This pinion sits at the foot of a toy's vertical drive shaft and turns the wheel axle that crosses below it.

Heights are from the axle's centre:
- Shaft: 2 mm steel, knurled, ending at 2.3 mm. The axle is 2 mm thick.
- Crown gear on the axle: 14 teeth, module 0.7, with teeth between radii of 4.7 and 6.1 mm. Their roots lie 3.85 mm from the shaft's axis.
- The axle turns 1.75 times slower than the shaft.
- The carrier's bearing boss above ends at 8.4 mm.
- Worst load: a child presses on the toy and pushes it along. The shaft cannot turn back, so the wheels skid, with 33 mN·m on this pinion.
- Assembled by pressing from below. 100,000 a year.

14 / 1.75 gives 8 teeth. So few teeth would be undercut at the root, so the profile is shifted outward by 0.35 of a module. The root is then 4.3 mm across and leaves 1.2 mm of wall round the bore.

The load is 33 / 2.8 = 12 N on a tooth. Near the tooth's tip, about 9.2 N of it bends the root, which is 1.0 mm thick, on a lever of 1.4 mm. Over the crown's 1.4 mm face alone that is about 55 MPa. Acetal, which yields at some 65 MPa, bears it with little to spare; the longer tooth of the pinion spreads the load and eases this. The pinion's teeth are 3 mm long and pass the crown's by 0.8 mm at both ends, so height errors do not shorten the contact.

Three millimetres would be a short grip on the knurled shaft. A 1 mm collar above and a 1.6 mm nose below lengthen the 1.94 mm bore to 5.6 mm. The nose ends flush with the shaft, 1.3 mm above the axle, so flushness also shows that the pinion is pressed home. The collar, 7.6 mm across, gives the mould a place to gate away from the teeth.

The model, in FreeCAD:

```python
"""Drive pinion. z points up; z = 0 is the foot of its teeth, 3.9 mm above the axle's centre."""

import math
import FreeCAD as App
import Part
from FreeCAD import Vector

LEAD_IN = 0.3  # chamfer of the bore's mouth
GEAR_BORE = 1.94
SHIFT, BACKLASH = 0.35, 0.06
CROWN_MODULE = 0.7
PINION_Z = 8
DRIVE_PINION_L = 4
PINION_NOSE = 1.6


def gear_outline(count, shift, module):
    """Involute teeth of 20 degrees, the first on +x."""
    angle = math.radians(20)
    pitch = module * count / 2
    base, root, tip = pitch * math.cos(angle), pitch - module * (1.25 - shift), pitch + module * (0.9 + shift)

    def involute(a):
        return math.tan(a) - a

    def half(r):
        thickness = module * (math.pi / 2 + 2 * shift * math.tan(angle)) - BACKLASH
        return math.degrees(thickness / (2 * pitch) + involute(angle) - involute(math.acos(base / max(r, base))))

    def point(r, a):
        return Vector(r * math.cos(math.radians(a)), r * math.sin(math.radians(a)), 0)

    foot = max(root, base)
    middle = (foot + tip) / 2
    step = 360 / count
    edges = []
    for k in range(count):
        a = k * step
        if base > root:
            edges.append(Part.LineSegment(point(root, a - half(root)), point(base, a - half(base))).toShape())
        edges.append(Part.Arc(point(foot, a - half(foot)), point(middle, a - half(middle)), point(tip, a - half(tip))).toShape())
        edges.append(Part.LineSegment(point(tip, a - half(tip)), point(tip, a + half(tip))).toShape())
        edges.append(Part.Arc(point(tip, a + half(tip)), point(middle, a + half(middle)), point(foot, a + half(foot))).toShape())
        if base > root:
            edges.append(Part.LineSegment(point(base, a + half(base)), point(root, a + half(root))).toShape())
        edges.append(Part.LineSegment(point(root, a + half(root)), point(root, a + step - half(root))).toShape())
    return Part.Wire(edges)


# pressed on until its nose is flush with the shaft's end
teeth = Part.Face(gear_outline(PINION_Z, SHIFT, CROWN_MODULE)).extrude(Vector(0, 0, DRIVE_PINION_L - 1))
flange = Part.makeCylinder(7.6 / 2, 1, Vector(0, 0, DRIVE_PINION_L - 1))
nose = Part.makeCylinder(3.8 / 2, PINION_NOSE, Vector(0, 0, -PINION_NOSE))
gear = teeth.multiFuse([flange, nose]).removeSplitter()

bore = Part.makeCylinder(GEAR_BORE / 2, DRIVE_PINION_L + PINION_NOSE, Vector(0, 0, -PINION_NOSE))
lead_in = Part.makeCone(GEAR_BORE / 2, GEAR_BORE / 2 + LEAD_IN, LEAD_IN, Vector(0, 0, DRIVE_PINION_L - LEAD_IN))
gear = gear.cut(bore.fuse(lead_in)).removeSplitter()

result = gear
Part.show(result)
```
